Please design the core of a robot's head: it stands on the neck and carries the face and two outer shells, 0.6 kg in all. Origin on the neck axis, at the spindle's top; y back, z up, mm.

- Spindle: 54 diameter, three M4 on circle 42, the first toward +y; cables need a 10 bore. A face bracket, foot 56, shares these screws from above. The neck below is 90 across.
- Shells, 2.2 thick, near-elliptical outside. At z = 5.5, 35.5, 67.5, 109.5: half width 39, 59, 70, 75; front −105, −112, −116, −115; back 32, 48, 64, 77.
- Their lower edge, side view (y, z): (−80, 0), (−14, 41), (26, 117), (90, 105).
- Shell screws, M3: from behind, square to the shell, at x = ±24, z = 121.5; from below at x = ±9, y = −90, through a tab that ends at z = 0.
- Microphones 9 × 4, facing outward at (±48, 8, 47.5).

The neck turns it with up to 4 N m. Indoor use, 20 a year.

A hollow, doubly curved piece needed twenty times a year is a print. I choose ABS, which takes heat-set inserts, then sand and paint it, because its lower part shows.

The outside follows the shells' inner surface with 0.4 mm of play, 0.8 mm across the width. Jaw and shell are prints that each stray by 0.2 mm and more at this width, and paint on both sides takes up another 0.2 mm: some 0.6 mm in all. Play of 0.08 mm a side would give only 0.16 mm, and the shells would bind. It runs on under their lower edge by 16 to 22 mm, so no gap opens into the head. The side walls are about 2.7 mm thick, and thin to about 2 mm low down, where a 90 mm cylinder carries on the neck's outline.

The floor is 3 mm thick and is clamped between spindle and face bracket, so only the shells' share of the neck's torque travels through the thin walls.

Bosses of 9 mm behind and 8 mm at the chin hold M3 inserts for the shells. Those behind stand out of the lap, to 0.08 mm from the shell, so that its screws neither bend it nor draw it forward; they face the way it comes on, and can't bind. Each microphone sits in a 9.2 mm socket, glued in from inside, with a 3 mm sound hole through the wall.

The model, in CadQuery:

```python
"""Jaw. The black core of the head, from the neck up to a lap under the front shell (visor) and the back one (crown).

The origin is on the floor under the robot: the neck axis is at y = 10, and the spindle's top at z = 1558.5.
"""

import math
import cadquery as cq


def sin(degrees):
    return math.sin(math.radians(degrees))


def cos(degrees):
    return math.cos(math.radians(degrees))


HEIGHT = 1770
SPINE_Y = 10  # plane of the neck axis, the shoulder axes and the trunk's seam
NECK_Z = 1558  # seam between neck and head
PRINTED_WALL = 2.2
HEAD_ROWS = ((1554, -30, 30, -90, 36, 2.6, 2.2), (1564, -39, 39, -95, 42, 2.4, 2.2), (1578, -49, 49, -99, 50, 2.3, 2.2),
             (1594, -59, 59, -102, 58, 2.2, 2.2), (1626, -70, 70, -106, 74, 2.1, 2.2), (1650, -74, 74, -106, 84, 2.1, 2.2),
             (1668, -75, 75, -105, 87, 2.1, 2.2))
HEAD_MID = -4
HELMET_TRIM = ((-115, 1550, 0), (-70, 1558, 40), (-4, 1600, 60), (36, 1676, 30), (100, 1664, 0))
M4_CLEAR = 4.5  # ISO 273 medium
NECK_BORE = 10
HALF_TURN = [(cos(t), sin(t)) for t in range(181)]


def between(rows, count):
    """Rows at even steps along the outline, on curves that pass through the given rows and never overshoot them."""
    steps = [math.hypot(b[0] - a[0], max(abs(v - u) for u, v in zip(a[1:5], b[1:5]))) for a, b in zip(rows, rows[1:])]
    rates = [[(v - u) / h for u, v in zip(a, b)] for a, b, h in zip(rows, rows[1:], steps)]
    slopes = [rates[0], *([2 * p * q / (p + q) if p * q > 0 else 0 for p, q in zip(a, b)] for a, b in zip(rates, rates[1:])), rates[-1]]
    out = []
    for i in range(count):
        s, k = i * sum(steps) / (count - 1), 0
        while k < len(steps) - 1 and s > steps[k]:
            s, k = s - steps[k], k + 1
        t, h = s / steps[k], steps[k]
        out.append([(1 + 2 * t) * (1 - t) ** 2 * a + t * (1 - t) ** 2 * h * p + t * t * (3 - 2 * t) * b + t * t * (t - 1) * h * q
                    for a, b, p, q in zip(rows[k], rows[k + 1], slopes[k], slopes[k + 1])])
    return out


def arch(row, side, spots=10):
    """Points on the front (side -1) or back (+1) of a section, from one end to the other."""
    z, x0, x1, front, back, n_front, n_back = row
    deep, n, half = (front if side < 0 else back) - HEAD_MID, n_front if side < 0 else n_back, (x1 - x0) / 2
    rays = [(c, s, (abs(c) ** n + abs(s) ** n) ** (-1 / n)) for c, s in HALF_TURN]
    fine = [cq.Vector(x0 + half + half * c * r, HEAD_MID + deep * s * r, z) for c, s, r in rays]
    run = [0]
    for a, b in zip(fine, fine[1:]):
        run.append(run[-1] + (b - a).Length)
    points = [fine[0]]
    for k in range(1, spots):
        s = run[-1] * k / spots
        i = max(j for j, r in enumerate(run) if r <= s)
        points.append(fine[i] + (fine[i + 1] - fine[i]) * ((s - run[i]) / (run[i + 1] - run[i])))
    return points + [fine[-1]]


def inset(grid, wall):
    """Each ring of points moved in its own plane until it lies wall inside the surface."""
    out = []
    for i, ring in enumerate(grid):
        centre, n, points = sum(ring, cq.Vector()) / len(ring), len(ring), []
        for k, p in enumerate(ring):
            along = ring[(k + 1) % n] - ring[k - 1]
            way = cq.Vector(along.y, -along.x, 0).normalized()
            up = grid[min(i + 1, len(grid) - 1)][k] - grid[max(i - 1, 0)][k]
            way = way if way.dot(p - centre) > 0 else way * -1
            points.append(p - way * (wall * math.hypot(1, up.dot(way) / up.z)))
        out.append(points)
    return out


def skin(rows, wall=0, top=None, count=12):
    """A smooth solid along z through the rows; with wall, the room so far inside it. top: depth of a dome."""
    arches = [(arch(r, 1), arch(r, -1)) for r in between(rows, count)]
    grid = inset([back[3:-1] + front[:0:-1] + back[:3] for back, front in arches], wall)
    if top:
        rim = grid[-1]
        c = sum(rim, cq.Vector()) / len(rim)
        grid += [[c + (p - c) * cos(a) + cq.Vector(0, 0, (top - wall) * sin(a)) for p in rim]
                 for a in (14, 28, 42, 55, 67, 77, 85)]
    return cq.Solid.makeLoft([
        cq.Wire.assembleEdges([cq.Edge.makeSpline(ring, periodic=True, parameters=list(range(len(ring) + 1)))])
        for ring in grid
    ])


def rod(place, d, start, end):
    """A cylinder along the normal of a plane, from start to end."""
    return cq.Workplane(place).workplane(offset=start).circle(d / 2).extrude(end - start)


def on_skin(body, point, way):
    """Where a ray from inside meets the body's surface, looking out square to it."""
    ray = cq.Edge.makeLine(point, point + way * 200).intersect(body)
    hit = max((v.Center() for v in ray.Vertices()), key=lambda p: p.dot(way))
    face = body.facesIntersectedByLine(point, way, direction="AlongAxis")[-1]
    normal = face.normalAt(hit)
    return hit, normal if normal.dot(way) > 0 else normal * -1


Y = cq.Vector(0, 1, 0)
HEAD_BOLTS = (42, 3, 90)  # circle, count, start
CHIN_SCREWS = [(x, -80) for x in (-9, 9)]
CHIN_Z = NECK_Z - 2.6
HEAD_FLOOR = NECK_Z + 0.5


def head_skin(wall=0):
    return skin(HEAD_ROWS, wall, HEIGHT - HEAD_ROWS[-1][0], count=9)


def crown_screws():
    head = head_skin()
    places = []
    for x in (-24, 24):
        hit, normal = on_skin(head, cq.Vector(x, 0, 1680), Y)
        places.append(cq.Plane(hit - normal * 0.2, normal=normal))
    return places


MICROPHONES = [cq.Plane((side * 48, 18, 1606), normal=(side, 0, 0)) for side in (1, -1)]
JAW_ROOM = tuple((max(z, HEAD_FLOOR + 3), x0 + 5.3, x1 - 5.3, front + 4.9, back - 5.3, *n)
                 for z, x0, x1, front, back, *n in ((1562, -36, 36, -94, 40, 2.4, 2.2), *HEAD_ROWS[2:], (1705, -70, 70, -98, 81, 2.1, 2.2)))

lap = [(y - 8, z + 19, r) for y, z, r in HELMET_TRIM[:-1]] + [(110, HELMET_TRIM[-1][1] + 22, 0)]
lapped = (
    cq.Workplane("YZ")
    .polyline([(y, z) for y, z, r in lap] + [(110, HEAD_FLOOR), (lap[0][0], HEAD_FLOOR)])
    .close()
    .extrude(99, both=True)
)
for y, z, r in lap:
    if r:
        lapped = lapped.edges(cq.selectors.NearestToPointSelector((0, y, z))).fillet(r)

neck = cq.Plane((0, SPINE_Y, 0))
jaw = (
    cq.Workplane(obj=head_skin(PRINTED_WALL + 0.4))  # play for the prints' scatter and the paint
    .union(rod(neck, 90, 1550, 1640))
    .intersect(lapped)
    .cut(cq.Workplane(obj=skin(JAW_ROOM)))
    .cut(rod(neck, 86, HEAD_FLOOR + 3, 1645))
)

# For M3 x 4 threaded inserts, with room for the screw's tip: 4 where they are heat-set
crown_seat = head_skin(PRINTED_WALL + 0.08)
for place in crown_screws():
    jaw = jaw.union(rod(place, 9, 0, -11).intersect(cq.Workplane(obj=crown_seat)))  # the crown seats on them
    jaw = jaw.cut(rod(place, 4, 1 - PRINTED_WALL, -8 - PRINTED_WALL))

chin = cq.Workplane("XY", origin=(0, 0, CHIN_Z))
jaw = jaw.union(chin.workplane(offset=4).pushPoints(CHIN_SCREWS).circle(4).extrude(9))
jaw = jaw.cut(chin.workplane(offset=3.1 - 1).pushPoints(CHIN_SCREWS).circle(2).extrude(9))

microphone_seat = head_skin(PRINTED_WALL + 1)
for place in MICROPHONES:
    jaw = jaw.union(rod(place, 13, 0, 10).intersect(cq.Workplane(obj=microphone_seat)))
    jaw = jaw.cut(rod(place, 9.2, -1, 4.05)).cut(rod(place, 3, 0, 20))

bolt_circle, bolt_count, bolt_start = HEAD_BOLTS
jaw = jaw.cut(
    cq.Workplane("XY", origin=(0, SPINE_Y, HEAD_FLOOR - 1))
    .polarArray(bolt_circle / 2, bolt_start, 360, bolt_count)
    .circle(M4_CLEAR / 2)
    .extrude(5)
)
jaw = jaw.cut(rod(neck, NECK_BORE, HEAD_FLOOR - 1, HEAD_FLOOR + 4))

result = jaw
```
